This window closes the front of a robot's head and hides the depth camera behind it, which must still see out, also in infrared. The head is 174 mm wide and its face bulges to 102 mm ahead of the neck's nodding axis. The window fits flush into a rebate 2.5 mm deep with a 5.5 mm ledge; the rebate is about 105 mm high at the front and narrows to 77 mm at its two ends, which lie 9.5 mm ahead of the axis, with their middle 120 mm above it. Visitors touch it, and 20 are needed a year.

The window needs clear optics, toughness and a double curve. Tinted polycarbonate sheet gives all three: the smoke tint hides the camera but passes its infrared, and a knock doesn't shatter it. A printed window would scatter the camera's light.

I drape a loose, heated blank of 2.5 mm sheet over a polished tool of its inner face and press its rim down with a soft-faced frame, which is cheap enough for 20 a year, and then trim it on the mill. Vacuum forming would clamp the sheet's edges and stretch it from 174 mm across to about 284 mm round the face: it would thin by some 40% on average, unevenly, and not lie flush. The sides stop 10 mm ahead of the axis, just before the head's widest point. The sheet never curls back on itself and comes straight off the tool.

The finished wall is 2.45 mm; with 0.05 mm of glue it lies flush in the rebate. The outline leaves 0.5 mm of gap along the edge, and its corners have 12 mm radii. Bonding to the ledge needs no screws in the visible face.

The model, in CadQuery:

```python
"""Visor. Optical sheet with a smoke tint that passes the camera's infrared."""

import math
import cadquery as cq

CROWN = 1750
NECK_H = 1525


def hoop(z, x0, x1, y0, y1, fullness):
    a, b = (x1 - x0) / 2, (y1 - y0) / 2
    fine = [cq.Vector(a * math.cos(t) ** (2 / fullness), b * math.sin(t) ** (2 / fullness), 0) for t in (k * math.pi / 400 for k in range(201))]
    run = [0]
    for p, q in zip(fine, fine[1:]):
        run.append(run[-1] + (q - p).Length)
    steps = [(sum(r <= s for r in run) - 1, s) for s in (run[-1] * (k + 0.5) / 6 for k in range(6))]
    quarter = [fine[i] + (fine[i + 1] - fine[i]) * ((s - run[i]) / (run[i + 1] - run[i])) for i, s in steps]
    points = [cq.Vector(x0 + a + i * p.x, y0 + b + j * p.y, z) for i, j in ((-1, 1), (-1, -1), (1, -1), (1, 1)) for p in quarter[:: i * j]]
    return cq.Wire.assembleEdges([cq.Edge.makeSpline(points, periodic=True, parameters=list(range(len(points) + 1)))])


def even(rows):
    """Rows at even steps, on curves that pass through the given ones and never overshoot them."""
    steps = [math.hypot(b[0] - a[0], max(abs(v - u) for u, v in zip(a[1:5], b[1:5]))) for a, b in zip(rows, rows[1:])]
    rates = [[(v - u) / h for u, v in zip(a, b)] for a, b, h in zip(rows, rows[1:], steps)]
    slopes = [rates[0], *([2 * p * q / (p + q) if p * q > 0 else 0 for p, q in zip(a, b)] for a, b in zip(rates, rates[1:])), rates[-1]]
    out, count = [], min(3 * len(rows), 30)
    for i in range(count):
        s, k = i * sum(steps) / (count - 1), 0
        while k < len(steps) - 1 and s > steps[k]:
            s, k = s - steps[k], k + 1
        t, h = s / steps[k], steps[k]
        weights = ((1 + 2 * t) * (1 - t) ** 2, t * t * (3 - 2 * t), t * (1 - t) ** 2 * h, t * t * (t - 1) * h)
        out.append([sum(w * v for w, v in zip(weights, values)) for values in zip(rows[k], rows[k + 1], slopes[k], slopes[k + 1])])
    return out


def skin(rows, wall=0.0):
    """A smooth solid up through the rows. With a wall: the room inside it, shut at both ends."""
    rows = even(rows)
    if wall:
        near = [(rows[max(k - 1, 0)], rows[min(k + 1, len(rows) - 1)]) for k in range(len(rows))]
        inner = []
        for row, (a, b) in zip(rows, near):
            leans = [way * (b[i] - a[i]) / (b[0] - a[0]) for i, way in ((1, 1), (2, -1), (3, 1), (4, -1))]
            sink = wall * math.sin(math.atan(sum(leans) / 4))
            inner.append([row[0] - sink, *(v + way * (wall * math.hypot(1, m) - sink * m) for v, m, way in zip(row[1:5], leans, (1, -1, 1, -1))), row[5]])
        inner[0][0] = rows[0][0] + wall
        inner[-1][0] = rows[-1][0] - wall
        rows = inner
    return cq.Solid.makeLoft([hoop(*row) for row in rows])


def centred(*rows):
    """Rows (z, half width, front, back, fullness) of a skin that is the same left and right."""
    return tuple((z, -half, half, -front, back, fullness) for z, half, front, back, fullness in rows)


HEAD_ROWS = centred((-6, 30, 72, 10, 2.1), (4, 50, 86, 42, 2.1), (30, 68, 95, 68, 2.2), (70, 82, 100, 90, 2.25), (120, 87, 102, 102, 2.25), (158, 83, 97, 100, 2.2),
                    (190, 66, 78, 84, 2.1), (212, 44, 52, 58, 2), (222, 22, 25, 31, 2), (CROWN - NECK_H, 6, 5, 11, 2))  # from the neck's pitch axis
VISOR_T = 2.45


def head_form(wall):
    return cq.Workplane(obj=skin(HEAD_ROWS, wall))


visor_outline = (
    cq.Workplane("YZ")
    .polyline([(-130, 62), (-10, 82), (-10, 158), (-130, 178)])
    .close()
    .extrude(100, both=True)
    .edges("|X")
    .edges(">Y")
    .fillet(12)
)

visor = head_form(0).intersect(visor_outline).cut(head_form(VISOR_T))

result = visor
```
